Inside a transformer, an aluminium lead and a cross link meet in mid-air above an insulating bar. Design the anchor that ties their joint to the bar.

Datum: the axis of an M6 tapped hole, on the bar's front face. The bar is 12 thick and its top edge lies 17.5 above the hole. The lead, 10 wide and 3 thick, comes from behind, directly above the hole. Its flat underside is 27.5 above the datum and its end is 5 behind the front face. It will be TIG-welded to your part. The link is welded on top of the lead, so its 42 A needn't pass through the anchor.

The anchor is live. Another live tab has its edge 22 to the left of the hole's axis; keep at least 12 from it. The core makes everything hum at 120 Hz. The assembly is varnished and baked. One a transformer, 400 a year.

The weld decides the material: the anchor is aluminium 1350, like the lead. It is laser-cut from 5 mm sheet, bent once and tumbled.

It is an angle that hooks over the bar. The upright lies on the front face, with a 6.6 hole for the screw and 11 of metal below the hole's centre. The top leg runs back over the bar at the lead's height.

The soft sheet is bent at an inside radius of 5, equal to its thickness. That radius starts level with the bar's top edge, so the upright lies flat on the bar's whole upper half. Outside, the bend ends 5 behind the front face, just where the lead ends. The leg goes on to 17, which gives the lead 12 of flat seat.

At 16 wide it leaves 3 for a weld on each side of the lead, and 14 to the neighbouring tab.

The part in CadQuery (millimetres):

```python
"""Link tab. Anchors the closing lead and the delta link's right end on the bar."""

import cadquery as cq

M6_CLEAR = 6.6
BAR_H = 35
BAR_T = 12
BAR_Z = 452
TAB_T = 5
LINK_TAB_W = 16
TAB_BACK = 5
TAB_TAIL = 11
TAB_TOP = BAR_Z + BAR_H / 2 + 2 * TAB_T


def make_tab(width, *drops, rise=0):
    """Hooks over the terminal bar, and takes a bolt at each drop; the origin is on the middle line of the bar's face."""
    top, tail = TAB_TOP + rise - BAR_Z, max(drops) + TAB_TAIL
    back = BAR_T + TAB_BACK
    tab = (
        cq.Workplane("YZ")
        .moveTo(-TAB_T, -tail)
        .lineTo(-TAB_T, top - 2 * TAB_T)
        .tangentArcPoint((2 * TAB_T, 2 * TAB_T))
        .lineTo(back, top)
        .lineTo(back, top - TAB_T)
        .lineTo(TAB_T, top - TAB_T)
        .tangentArcPoint((-TAB_T, -TAB_T))
        .lineTo(0, -tail)
        .close()
        .extrude(width / 2, both=True)
    )
    holes = (
        cq.Workplane("XZ")
        .pushPoints([(0, -drop) for drop in drops])
        .circle(M6_CLEAR / 2)
        .extrude(TAB_T)
    )
    return tab.cut(holes)


result = make_tab(LINK_TAB_W, 0)
```
